Behind the deck of an orchard platform stands a guard hoop of 33.7 mm round tube, and this part ties one of its upright legs to the deck's end sheet. The leg's axis is 80 mm behind the sheet's outer face, and at that spot the sheet is at least 121 mm high; a picker who leans on the hoop pushes each leg with 500 N, about 1.02 m above the joint. It lives outdoors among wet leaves, and 300 are needed a year.

A push at the top of the hoop tries to tip the leg, so the joint must be tall rather than wide. I use 76.2 × 31.75 × 3 mm tube, lying fore and aft with its long side upright. The tipping moment is 500 × 1.02 = 510 N m, and with a section modulus of about 10,700 mm³ the stress is 48 MPa, so mild steel S235 does.

At 31.75 mm the stub is 2 mm narrower than the leg, and 76 mm fits the sheet with room for a weld above and below.

The free end is coped with a 33.73 mm drill, so the leg beds into it along the whole height. I saw the tube 72 mm long, 8 mm short of the leg's axis. The cope then leaves a 1 mm land on each side wall instead of a feather edge that would burn away in welding.

The part in FreeCAD (millimetres):

```python
"""Hoop stub. z runs rearward from the deck's front edge, so the end sheet's outer face is at z = 2850 and the leg's axis at z = 2930; x is upright."""

import FreeCAD as App
import Part
from FreeCAD import Vector

TUBE_CORNER = 1.5  # outer corner radius of rectangular tube, in walls
DECK_L = 2850
HOOP_Y = 2930
HOOP_STUB = (76.2, 31.75, 3)
COPE_D = 33.734
COPE_BACK = 8
section = HOOP_STUB
z0 = DECK_L
z1 = HOOP_Y - COPE_BACK
holes = [(HOOP_Y, COPE_D)]


def rounded_bar(w, h, radius):
    bar = Part.makeBox(w, h, z1 - z0, Vector(-w / 2, -h / 2, z0))
    corners = [e for e in bar.Edges if e.BoundBox.ZLength > (z1 - z0) / 2]
    return bar.makeFillet(radius, corners)


width, height, wall = section
outer = rounded_bar(width, height, TUBE_CORNER * wall)
inner = rounded_bar(width - 2 * wall, height - 2 * wall, (TUBE_CORNER - 1) * wall)
part = outer.cut(inner)
for z, d in holes:
    part = part.cut(Part.makeCylinder(d / 2, 2 * width, Vector(-width, 0, z), Vector(1, 0, 0)))

result = part
Part.show(result)
```
